The thumb of a teaching hand has two bones; this is the first. Datum: its base pin; x along the bone, y along the pin, z toward the side it bends to.

- Base joint: a tongue 6 mm wide, which meets the straight bone 9 mm from the pin. Bend 0 to 90°. Pin: slotted M3 x 16 screw, plain shank, 3.6 mm of thread.
- End joint: M2 pin at (25, 0, -2.2), bend 0 to 100°. The tip's fork is 6 mm wide inside and 15 mm outside, 6.8 mm in radius, its floor 6 mm from the pin.
- The 0.5 mm closing line passes 6 mm above the base pin and about 3.3 mm above the end pin. The 1.5 mm return cord passes 3.5 and 3.9 mm below them.
- A stalled servo pulls the line with up to 86 N.
- Hot storage, up to 50 °C. Yearly need: 20.

The difficulty is the line's steep way down. Its channel roof starts 6.3 mm above the base pin and must get under the flat that stops the thumb's tip at full bend, all within 11.4 mm of length. I dip the channel's far mouth by 1.6 mm. The lip there is then 1.5 mm thick under the flat, but only 0.9 mm at the flat's inner end, at the price of a slightly shorter arm when the tip is bent. It spans just the 2 mm wide channel, between solid walls. Both lips have a 1.8 mm radius, but the line turns only on the far one. Pulled straight, it would cross the base fork's floor about 3.6 mm above the pin, and a plain channel floor would begin there at 4.3 mm. The line would bear on that floor's edge, a sharp 60° corner, which can fray it. So I round this edge to 1.8 mm too: the line still bears there, but on the radius.

The base fork is 19.5 mm wide with a 6.6 mm slot. The waist is 13 mm wide, and 8.7 mm of body remains between the fork's floor and the room for the tip's cheeks. The M3 shank stops 0.6 mm deep in the far cheek, so the joint stays free when the screw is tight.

The bone lies on its flat back for printing in PETG, with its layers lengthwise. Its pin holes are drilled afterwards.

The model, in CadQuery:

```python
"""Thumb base."""

import math
import cadquery as cq


class Pin:
    def __init__(self, d, long, thread, pitch, pilot):
        self.d, self.long, self.thread, self.pitch, self.pilot = d, long, thread, pitch, pilot


class Knuckle:
    def __init__(self, wide, bulb, back, tongue, crotch, arm, cord, duct, pin, notch, bend, mouth, dip=0):
        self.wide, self.bulb, self.back, self.tongue = wide, bulb, back, tongue
        self.crotch, self.arm, self.cord, self.duct = crotch, arm, cord, duct
        self.pin, self.notch, self.bend, self.mouth, self.dip = pin, notch, bend, mouth, dip


class Bone:
    def __init__(self, long, waist, near, far, side=1):  # side: the cheek that its pin goes in at
        self.long, self.waist, self.near, self.far, self.side = long, waist, near, far, side


LEAD_IN = 0.5
STOUT_PIN = Pin(3, 16, 3.6, 0.5, 2.6)
THIN_PIN = Pin(2, 12, 2.5, 0.4, 1.7)
SMALL_BASE = Knuckle(19.5, 9.8, 8, 6, 9, 6, 3.5, 2, STOUT_PIN, 2, 90, 6.3)
THUMB_END = Knuckle(15, 6.8, 5.8, 5.4, 6, 3.3, 3.9, 3.5, THIN_PIN, 0, 100, 4.6, 1.6)
SIDE_PLAY, RIM_PLAY, STOP_PLAY, BACK_NOTCH = 0.3, 0.5, 0.1, 4
PIN_SNUG, PIN_PLAY, PIN_IN = 0.1, 0.2, 0.6  # a pin is snug in the cheeks and free in the tongue; its shank stops PIN_IN deep in the far cheek
LINE_D, CORD_D = 0.5, 1.5  # braided polyethylene line of 350 N, and braided elastic cord of 2 mm as it is when stretched
CHANNEL, ROOF, LIP = 2, 0.3, 1.8  # the line's square channel: its roof lies just over the line and ends in round lips
CORD_WAY, GROOVE_W = 2.2, 2.4
DRUM_REACH = 3.6  # a drum reaches no farther than this along the bone; this bone's is smaller, and so it is round
CROWN, BELLY = 0.8, 3.3  # so much of a bone's rounded back is cut flat, to print on; so much lies over its channel
THUMB_BASE_BONE = Bone(25, 13, SMALL_BASE, THUMB_END)


def polar(r, angle):
    return cq.Vector(r * math.cos(math.radians(angle)), r * math.sin(math.radians(angle)), 0)


def across(at, thick):
    """A workplane along the bone; what is extruded from it by thick lies centred across the bone."""
    return cq.Workplane("XZ", origin=(at.x, at.y + thick / 2, at.z))


def far_knuckle(bone):
    """The next pin lies nearer the back, so that the back of the finger is straight."""
    return cq.Vector(bone.long, 0, bone.far.back - bone.near.back)


def cord_exit(k):
    """How far before its pin the cord's channel opens into the groove of a tongue."""
    return k.bulb + 0.7


def line_exit(k):
    """The end of the roof of the line's channel in a tongue."""
    return cq.Vector(-k.mouth, 0, k.arm + ROOF - k.dip)


def drum(k):
    """The round floor of a tongue's groove, which line and cord run on: how far its centre lies to the palm side of the pin, and its radius."""
    palm_side, back = k.arm - LINE_D / 2, k.cord - CORD_D / 2
    return (palm_side - back) / 2, (palm_side + back) / 2


def bore(a, b, d, past=0.0):
    """A straight hole from a to b, and past both."""
    way = (b - a).normalized()
    return cq.Solid.makeCylinder(d / 2, (b - a).Length + 2 * past, a - way * past, way)


def hole_mouth(at, way, d):
    """The lead-in of a hole that starts at a place and runs against way."""
    return cq.Solid.makeCone(d / 2 - 0.05, d / 2 + 2 * LEAD_IN, 2 * LEAD_IN + 0.05, at - way * LEAD_IN, way)


def section(x, wide, top, belly, full):
    """A bone's outline at x; full is 2 for an ellipse, and more for a squarer one."""
    ring = [polar(1, 360 * k / 16 - 90) for k in range(16)]
    ring = [p * (1 / (abs(p.x) ** full + abs(p.y) ** full) ** (1 / full)) for p in ring]
    points = [cq.Vector(x, p.x * wide / 2, (top + belly) / 2 + p.y * (belly - top) / 2) for p in ring]
    return cq.Wire.assembleEdges([cq.Edge.makeSpline(points, periodic=True, parameters=list(range(17)))])


def sections(rows, start, full=2.2):
    """Outlines through rows (x, width, back, belly) that flow into each other; start is the depth of the dome before them."""
    x, wide, top, belly = rows[0]
    mid, half = (top + belly) / 2, (belly - top) / 2
    dome = [(x - start * p.y, wide * p.x, mid - half * p.x, mid + half * p.x) for p in (polar(1, a) for a in (79, 68, 54, 38, 20))]

    between = []
    for a, b in zip(rows, rows[1:]):
        steps = max(round((b[0] - a[0]) / 3.5), 1)
        for t in (k / steps for k in range(steps)):
            ease = t * t * (3 - 2 * t)
            between.append((a[0] + (b[0] - a[0]) * t, *(u + (v - u) * ease for u, v in zip(a[1:], b[1:]))))
    return [section(*row, full) for row in dome + between + [rows[-1]]]


def cut_tongue(body, k, at):
    """Leaves the tongue of a knuckle, with a stop at each end of its bend."""
    far, rim, room = 3 * k.bulb, k.crotch - RIM_PLAY, k.bulb + RIM_PLAY
    shut = [polar(k.crotch - STOP_PLAY, k.bend) + polar(along, k.bend + 90) for along in (0, 0.9 * k.bulb + 0.4)]
    nose = [(k.crotch, -0.1 * k.back), (k.crotch, -0.5 * k.back)]
    thick = 2 * k.wide
    swept = (  # what the fork's floor sweeps
        across(at, thick)
        .polyline([(0, 0), (0, -far), (far, -far), (far, far), shut[1] + polar(far, k.bend), shut[1], shut[0]])
        .close()
        .extrude(thick)
        .cut(across(at, thick).circle(rim).extrude(thick))
        .cut(
            across(at, thick)
            .polyline([(0, 0), (0, -rim), polar(rim, -62), nose[1], nose[0], polar(rim, 12)])
            .close()
            .extrude(thick)
        )
    )
    body = body.cut(swept)
    edge = polar(room, k.bend + 90)
    corner = edge + polar(far, k.bend)
    for way in (1, -1):
        cheek = (  # room for a cheek
            cq.Workplane("XZ", origin=(at.x, -way * k.tongue / 2, at.z))
            .moveTo(edge.x, edge.y)
            .threePointArc(polar(room, (k.bend + 90 + 270) / 2), (0, -room))
            .lineTo(0, -far)
            .lineTo(far, -far)
            .lineTo(far, far)
            .lineTo(corner.x, corner.y)
            .close()
            .extrude(way * k.wide)
        )
        body = body.cut(cheek)
    body = body.cut(bore(at - cq.Vector(0, k.tongue, 0), at + cq.Vector(0, k.tongue, 0), k.pin.d + PIN_PLAY))
    for way in (1, -1):
        body = body.cut(hole_mouth(at + cq.Vector(0, way * (k.tongue / 2 + 0.2), 0), cq.Vector(0, way, 0), k.pin.d + PIN_PLAY))
    return body


def cut_groove(body, k, at, back):
    """The groove for line and cord round a tongue's drum; it runs on so far along the back."""
    far, mouth, (centre, radius) = 2 * k.bulb, line_exit(k), drum(k)
    under, over = GROOVE_W / 2 - k.duct, mouth.z - CHANNEL
    groove = (
        across(at, GROOVE_W)
        .polyline([(0, under), (-back, under), (-back, -far), (far, -far), (far, far), (mouth.x, far), (mouth.x, over), (0, over)])
        .close()
        .extrude(GROOVE_W)
        .cut(across(at, GROOVE_W).moveTo(0, centre).ellipse(min(radius, DRUM_REACH), radius).extrude(GROOVE_W))
    )
    return body.cut(groove)


def cut_channel(body, a, b):
    """The line's channel under a roof from a to b. The near edge of its floor is round too, since the taut line bears on it."""
    high, floor = max(a.z, b.z) + 2 * LIP, a.z - CHANNEL
    channel = (
        across(cq.Vector(0, 0, 0), CHANNEL)
        .polyline([(a.x - LEAD_IN, floor - 2 * LIP), (a.x, floor - 2 * LIP), (a.x, floor), (b.x, b.z - CHANNEL),
                   (b.x + LEAD_IN, b.z - CHANNEL), (b.x + LEAD_IN, high), (a.x - LEAD_IN, high)])
        .close()
        .extrude(CHANNEL)
        .edges("|Y")
        .edges(cq.selectors.NearestToPointSelector((a.x, 0, floor)))
        .fillet(LIP)
    )
    roof = (
        across(cq.Vector(0, 0, 0), CHANNEL)
        .polyline([(a.x, a.z), (b.x, b.z), (b.x, high), (a.x, high)])
        .close()
        .extrude(CHANNEL)
        .edges("|Y")
        .edges("not >Z")
        .fillet(LIP)
    )
    return body.cut(channel.cut(roof))


def cut_fork(body, bone):
    """The slot between the cheeks, and the pin's hole through them: plain as far as its seat, then a pilot for its thread."""
    k = bone.near
    half, flare = k.tongue / 2 + SIDE_PLAY, 0.8 * k.bulb
    side = [(k.crotch, half), (-flare, half), (-flare - 4, half + 4 * LEAD_IN)]  # its mouth flares, as a lead-in
    slot = (
        cq.Workplane("XY", origin=(0, 0, -2 * k.bulb))
        .polyline(side + [(x, -y) for x, y in side[::-1]])
        .close()
        .extrude(4 * k.bulb)
    )
    notch = (
        cq.Workplane("XY", origin=(k.crotch, 0, BACK_NOTCH - k.back))
        .rect(2 * k.notch, 2 * half)
        .extrude(-k.bulb)
    )
    way = cq.Vector(0, bone.side, 0)  # to the slotted end of the pin
    seat = way * -(half + PIN_IN)  # where its shank stops
    return (
        body.cut(slot)
        .cut(notch)
        .cut(cq.Solid.makeCylinder((k.pin.d + PIN_SNUG) / 2, k.wide, seat, way))
        .cut(cq.Solid.makeCylinder(k.pin.pilot / 2, k.wide, seat, way * -1))
        .cut(hole_mouth(way * (k.wide / 2), way, k.pin.d + PIN_SNUG))
    )


def line_roof(bone):
    """The ends of the roof of the line's channel, on a bone's palm side."""
    k = bone.near
    return cq.Vector(k.crotch, 0, k.arm + ROOF), far_knuckle(bone) + line_exit(bone.far)


def cord_channel(bone):
    """The ends of the elastic cord's channel, in a bone's back."""
    k = bone.near
    return cq.Vector(k.crotch, 0, -k.duct), far_knuckle(bone) + cq.Vector(-cord_exit(bone.far), 0, -bone.far.duct)


bone = THUMB_BASE_BONE

k, top = bone.near, -bone.near.back - CROWN
a, b = line_roof(bone)
waist = min(1.7 * k.bulb, 0.55 * bone.long)
head = (max(0.82 * bone.far.wide, bone.waist), top, far_knuckle(bone).z + bone.far.crotch + CROWN)
rows = [(0, k.wide, -k.bulb, k.bulb),
        (waist, bone.waist, top, a.z + (b.z + bone.far.dip - a.z) * (waist - a.x) / (b.x - a.x) + BELLY),
        (bone.long - 0.5 * bone.far.bulb, *head), (bone.long + bone.far.crotch + 1, *head)]

part = cq.Workplane(obj=cq.Solid.makeLoft(sections(rows, start=k.bulb)))
part = part.cut(cq.Workplane("XY", origin=(0, 0, -k.back)).rect(4 * bone.long, 4 * k.wide).extrude(-k.bulb))
part = cut_fork(part, bone)
part = cut_tongue(part, bone.far, far_knuckle(bone))
part = cut_groove(part, bone.far, far_knuckle(bone), cord_exit(bone.far))
part = cut_channel(part, a, b)
part = part.cut(bore(*cord_channel(bone), CORD_WAY, past=0.5))

result = part
```
